A capacitance head sends a 5 V square wave from one large electrode across a 3.2 mm gap to two small ones. Design the large one.

Datum: the middle of its face, x along the head, in mm. The small electrodes are 3.2 wide and 52 long, lie along y, and sit at x -26 and 24. The field in front of both must be even.

It sits in a pocket of the lower jaw, x ±36, open at the jaw's sides at y ±30.5, with its floor 3.3 below the gap's face. A 0.5 insulating sheet lies on that floor, and the jaw is earthed. M2.5 screws in insulating bushes come from behind at y ±15, x 0. The face must be flat and flush with the jaw; film may brush it. The number needed is 50 a year.

An even field needs an electrode that reaches past the small ones by at least the gap. At 70 x 59 mm it stands out 7.4 and 9.4 beyond them along x, and 3.5 beyond their ends. That still leaves 1 mm to the pocket's ends and to the jaw's sides for potting.

The pocket less its liner leaves 2.8 for the thickness. A blank is cut by laser from stainless 304 and ground on both faces, which gives flatness and thickness together. Stainless keeps a clean conducting face without plating.

Two M2.5 threads go right through, with six turns each. They lie on the middle line, 21 mm or more from either small electrode, so the holes do not disturb the part of the field that is read.

The part in OpenSCAD (millimetres):

```openscad
// Drive electrode.

$fn = 96;

DRIVEN = [70, 59, 2.8];
DRIVEN_Y = 15;
DRIVEN_SCREW = 2.5;
eps = 0.2;

difference() {
    translate([-DRIVEN[0] / 2, -DRIVEN[1] / 2, -DRIVEN[2]])
        cube(DRIVEN);

    for (y = [-DRIVEN_Y, DRIVEN_Y])
        translate([0, y, -DRIVEN[2] - eps])
            cylinder(d = DRIVEN_SCREW, h = DRIVEN[2] + 2 * eps);
}
```
